Two 608 ball bearings (8 × 22 × 7 mm) carry a road wheel on a fixed axle of 7.98 mm whose end has a 0.4 mm chamfer. A screw at that end clamps both inner rings with about 4 kN, and this part must pass the force from one ring to the other, so that none goes through the balls. The bearings sit against shoulders 21 mm apart in the wheel, held to ± 0.03 mm, and the bore between them is 19 mm. An inner ring may be touched up to 11.5 mm across. The wheel is put together on the bench, then pushed over the axle, when nobody can see or reach inside. 1,000 are needed each year.

Length is what matters here: a short sleeve would let the screw load the balls. At 21 mm, the distance between the shoulders, wheel and sleeve together could leave it 0.06 mm short, and 4 kN squeezes it by another 0.02 mm. Those 0.08 mm are more than the bearings' own play can be trusted to take up. So the sleeve is 21.08 ± 0.03 mm long: even the shortest, squeezed to 21.03 mm, still spans the widest wheel. The second bearing must be pressed in by both rings at once, only until it meets the sleeve; its outer ring then stops 0.02 to 0.14 mm short of its shoulder. Only the squeeze is left to the bearings' own play, 0.01 mm for each. Turning from 6061-T6 bar gives that length directly.

The ends are 11.5 mm across, so they touch only the inner rings. The 8.2 mm bore slides over the axle. After chamfers, an end face has about 36 mm² left, and 4 kN presses it with 111 MPa, under half of the alloy's yield.

A plain tube could drop 3.75 mm inside the wheel and block the axle. A collar in the middle, 18 mm across and 4 mm wide, limits that to 0.5 mm in the 19 mm bore. The chamfers of axle and sleeve then lead the axle in. The collar stays well clear of the bearings.

CAD program (build123d, mm):

```python
"""Wheel sleeve."""

from build123d import *

WHEEL_W = 38
RIM_LIP = 1.5
HUB_W = WHEEL_W - 2 * RIM_LIP
BEARINGS = {"608": (8, 22, 7), "688": (8, 16, 5), "6000": (10, 26, 8), "6804": (20, 32, 7)}  # bore, outside, width; greased, with rubber seals
SHOULDERS = {"608": 11.5, "688": 10.5, "6000": 14}  # what bears on an inner ring
SLEEVE_SPARE = 0.08  # longer than the shoulders are apart: 0.03 each for wheel and sleeve, 0.02 for the screw's squeeze


def sleeve(bearing, width):
    """Outside and bore of the distance sleeve between a wheel's inner rings; its collar centres it until the axle is in."""
    bore, outside, wide = BEARINGS[bearing]
    long, d = width - 2 * wide + SLEEVE_SPARE, SHOULDERS[bearing]
    return [(d, 0, long / 2 - 2, 0.2), (outside - 4, long / 2 - 2, long / 2 + 2, 0.3), (d, long / 2 + 2, long, 0.2)], [(bore + 0.2, 0, long, 0.3)]


def contour(steps, bore=False):
    """Radius and z along a stepped round face, with its proud corners chamfered."""
    sense, points = -1 if bore else 1, []
    for k, (d, start, end, edge) in enumerate(steps):
        first, last = (edge and (not 0 <= j < len(steps) or sense * (d - steps[j][0]) > 2 * edge) for j in (k - 1, k + 1))
        points += [(d / 2 - sense * edge, start), (d / 2, start + edge)] if first else [(d / 2, start)]
        points += [(d / 2, end - edge), (d / 2 - sense * edge, end)] if last else [(d / 2, end)]
    return points


def turned(outside, bore=None):
    inner = contour(bore, True) if bore else [(0, outside[0][1]), (0, outside[-1][2])]
    with BuildSketch(Plane.XZ) as half:
        Polygon(*contour(outside), *inner[::-1], align=None)
    return half.sketch


bearing = "608"
width = HUB_W

with BuildPart() as tube:
    revolve(turned(*sleeve(bearing, width)), Axis.Z)

result = tube.part
```
